Each end of a motor's stator core needs a part that keeps the winding off the steel edges and stops the coils from slipping outward.

- Core: 27 teeth, 5 mm wide, tips out to radius 51 mm; slots from radius 36.5 mm, with 2.2 mm mouths.
- Location: three holes of 2.15 mm at radius 33.8 mm, 120° apart, each behind a tooth.
- Slots: lined with 0.2 mm aramid paper, which runs on through the part to its outer face.
- Coils: 0.6 mm enamelled wire, wound directly over the part, from radius 36.9 to 48.3 mm, standing up to 2.7 mm high at their outer end.
- Inside: the core's carrier has a lip of 31.4 mm radius on one end face.
- Outside: magnets turn at radius 51.5 mm.
- Winding temperature up to 100 °C; the material must not feed a flame.
- 6,000 a year, two to a motor.

Glass-filled, flame-retardant PBT stands the hot winding and moulds in thin sections. The body is a 1.5 mm plate with the core's own slot outline, so the wire bends over plastic and the slots stay open for their liners. Wire pulled tight over a square edge can crack its enamel, so both long edges of every tooth are rounded to 0.5 mm on the coil side. The rounding runs on along the slot's floor and behind the tooth tips.

The plate runs from radius 32.2 to 50.6 mm. That clears the carrier's lip by 0.8 mm and stays 0.4 mm inside the tooth tips, away from the magnets.

A fence stands on every tooth at radius 49.1 to 50.1 mm. It is 2.5 mm high, nearly the height of the coil, and 4.6 mm wide, within the tooth's edges.

Three pegs, 2 mm thick and 2 mm long with chamfered ends, drop into the core. They and the teeth are symmetrical when the part is turned over, so one moulding fits both ends. The coils then trap it, and no fastener is needed.

The part in FreeCAD (millimetres):

```python
"""End insulator."""

from math import cos, radians, tan
import FreeCAD as App
import Part
from FreeCAD import Vector

BREAK = 0.3
TEETH = 27
CORE_R = 51
TOOTH_W, SLOT_FLOOR, SLOT_TOP, TIP_ROOT, SLOT_MOUTH, SLOT_CORNER = 5, 36.5, 48.8, 49.8, 2.2, 0.5
PEGS = 3
PEG_R = 33.8
PEG_D = 2
PEG_LONG = 2
INSULATOR_T, INSULATOR_IN_R, INSULATOR_R = 1.5, 32.2, 50.6
EDGE_R = 0.5  # of the edges that the wire bends over
FENCE_AT = 49.6
FENCE_T = 1
FENCE_W = 4.6
FENCE_H = 2.5
TOOTH_PITCH = 360 / TEETH
ORIGIN, UP = Vector(0, 0, 0), Vector(0, 0, 1)


def slope(angle):
    return tan(radians(angle))


def slot_corners(past=1):
    """A winding slot along +x, with parallel teeth on both sides; it ends `past` outside the core."""
    wall = lambda u: u * slope(TOOTH_PITCH / 2) - TOOTH_W / 2 / cos(radians(TOOTH_PITCH / 2))
    side = [(SLOT_FLOOR, wall(SLOT_FLOOR)), (SLOT_TOP, wall(SLOT_TOP)), (TIP_ROOT, SLOT_MOUTH / 2), (CORE_R + past, SLOT_MOUTH / 2)]
    return side + [(u, -v) for u, v in reversed(side)]


def polar(shape, count, start=0):
    """Copies of a shape, evenly spaced around the z axis."""
    return [shape.rotated(ORIGIN, UP, start + i * 360 / count) for i in range(count)]


def toothed(inner, outer, thickness):
    points = [Vector(u, v, -1) for u, v in slot_corners()]
    slot = Part.Face(Part.makePolygon(points + points[:1])).extrude(Vector(0, 0, thickness + 2))
    corners = [e for e in slot.Edges if e.BoundBox.ZLength > 1 and e.CenterOfMass.x < SLOT_TOP + 0.1]
    slot = slot.makeFillet(SLOT_CORNER, corners)
    # The disc's seam lies in a slot, so that every tooth tip is one face
    disc = Part.makeCylinder(outer, thickness).rotated(ORIGIN, UP, TOOTH_PITCH / 2)
    bore = Part.makeCylinder(inner, thickness + 2, Vector(0, 0, -1))
    return disc.cut(bore).cut(polar(slot, TEETH, TOOTH_PITCH / 2)).removeSplitter()


insulator = toothed(INSULATOR_IN_R, INSULATOR_R, INSULATOR_T)

# The teeth's long edges; the rounding follows the slot's outline from tip to tip
long_edges = [
    e for e in insulator.Edges
    if e.CenterOfMass.z > INSULATOR_T - 0.001 and isinstance(e.Curve, Part.Line) and e.Length > TOOTH_W
]
insulator = insulator.makeFillet(EDGE_R, long_edges)

# rooted in the plate, as its corners reach over the rounding
fence = Part.makeBox(
    FENCE_T, FENCE_W, EDGE_R + FENCE_H,
    Vector(FENCE_AT - FENCE_T / 2, -FENCE_W / 2, INSULATOR_T - EDGE_R),
)

peg = Part.makeCylinder(PEG_D / 2, PEG_LONG, Vector(PEG_R, 0, -PEG_LONG))
peg = peg.makeChamfer(BREAK, [e for e in peg.Edges if e.CenterOfMass.z < -PEG_LONG + 0.001])

result = insulator.multiFuse(polar(fence, TEETH) + polar(peg, PEGS)).removeSplitter()
Part.show(result)
```
